A small laser scanner sits inside the post of a robot, and I want it to draw out forward for service without touching the post's structure. Please design what holds it.

Take the scanner's axis and its underside as datum, with y to the rear. The scanner is 38 mm square and weighs 45 g. Its two ears have 3.2 mm holes at x ±23.5 and rounded ends 8 mm wide. Its socket faces down at x -6, y 12, and takes a 4-pin plug. Four upright rods of 10 mm stand at x ±46, y ±22. The front two have M4 cross threads that face forward, 13 mm below the datum. A cover closes round it all at x ±62 and y ±37. The scan plane must stay level while the robot rolls over door sills. It is dry inside. 150 a year.

The scanner weighs next to nothing, so stiffness and access decide. One piece of 2 mm aluminium, laser-cut and bent once, gives a shelf and a front flange with no joint between them to work loose.

The flange lies against the front of the two rods, 27 mm ahead of the axis, so two M4 screws from the front free the bracket with the scanner on it. It spreads to 104 mm to reach both threads, and these wings start 3 mm below the bend, so the bend itself stays only as wide as the shelf.

The shelf is 58 mm wide, 1.5 mm beyond each ear, and passes between the rods with 12 mm to spare each side. It ends at y 21, behind the scanner's body. A 14 x 9 mm window under the socket lets the plug in from below. The scanner's ears are screwed through two 3.4 mm holes.

The model, in FreeCAD:

```python
"""Scanner bracket. A shelf between the standoffs, which draws out forward with the scanner; x points to the rear and y along the brief's -x.
z = 0 is the shelf's underside, 2 mm below the scanner's."""

import FreeCAD as App
import Part
from FreeCAD import Vector
import math

X = Vector(1, 0, 0)
Y = Vector(0, 1, 0)
Z = Vector(0, 0, 1)
SIDES = 1, -1  # the robot's left and right; its front is -y
CLEAR = {2: 2.4, 3: 3.4, 4: 4.5, 5: 5.5, 8: 8.4}
BRACKET_T = 2
SCAN_Z = 169
PILLAR_D = 10
POST_X = 46
POST_Y = 22
POST_TAP_Z = 129
SCANNER_H = 34
SCANNER_BODY = 20
SCANNER_PITCH = 47
SCANNER_Z = SCAN_Z - (SCANNER_BODY + SCANNER_H) / 2
SHELF_W, SHELF_BACK, SHELF_WING, SHELF_WINDOW = 58, 21, 12, (14, 9, 2)


def drill(place, d, along):
    """What a hole takes away: through a wall on both sides of its place."""
    return Part.makeCylinder(d / 2, 12, place - along * 6, along)


def rounded_plate(size, centre, t, radius):
    """A box about its centre, with the corners across its thickness t rounded."""
    box = Part.makeBox(size.x, size.y, size.z, centre - size / 2)
    return box.makeFillet(radius, [e for e in box.Edges if abs(e.Length - t) < 1e-6])


def strip(back, web, bottom, t, width):
    """Sheet bent along a middle line in XZ, at an inner radius of its thickness."""
    y = -width / 2
    cx, cz = web + 1.5 * t, -t  # the bend's centre
    c = math.sqrt(0.5)

    def bend(r):
        return Vector(cx, y, cz + r), Vector(cx - r * c, y, cz + r * c), Vector(cx - r, y, cz)

    outer, inner = bend(2 * t), bend(t)
    top, under = Vector(back, y, t), Vector(back, y, 0)
    front, rear = Vector(web - t / 2, y, bottom), Vector(web + t / 2, y, bottom)
    outline = Part.Wire([
        Part.LineSegment(top, outer[0]).toShape(),
        Part.Arc(*outer).toShape(),
        Part.LineSegment(outer[2], front).toShape(),
        Part.LineSegment(front, rear).toShape(),
        Part.LineSegment(rear, inner[2]).toShape(),
        Part.Arc(*reversed(inner)).toShape(),
        Part.LineSegment(inner[0], under).toShape(),
        Part.LineSegment(under, top).toShape(),
    ])
    return Part.Face(outline).extrude(Y * width)


SHELF_Z = SCANNER_Z - BRACKET_T
SCANNER_SOCKET = Vector(12, 6, 0)

t = BRACKET_T
web, screw_z = -POST_Y - (PILLAR_D + t) / 2, POST_TAP_Z - SHELF_Z

bracket = strip(SHELF_BACK, web, screw_z, t, SHELF_W)
corners = [e for e in bracket.Edges
           if abs(e.CenterOfMass.x - SHELF_BACK) < 1e-6 and abs(e.BoundBox.ZLength - t) < 1e-3]
bracket = bracket.makeFillet(3, corners)

wings = rounded_plate(Vector(t, 2 * POST_X + SHELF_WING, SHELF_WING), Vector(web, 0, screw_z), t, 3)
bracket = bracket.fuse(wings).removeSplitter()

length, width, radius = SHELF_WINDOW
window = rounded_plate(Vector(width, length, t), SCANNER_SOCKET + Z * (t / 2), t, radius)
holes = [drill(Vector(web, s * POST_X, screw_z), CLEAR[4], X) for s in SIDES]
holes += [drill(Vector(0, s * SCANNER_PITCH / 2, 0), CLEAR[3], Z) for s in SIDES]
bracket = bracket.cut([window] + holes)

result = bracket.removeSplitter()
Part.show(result)
```
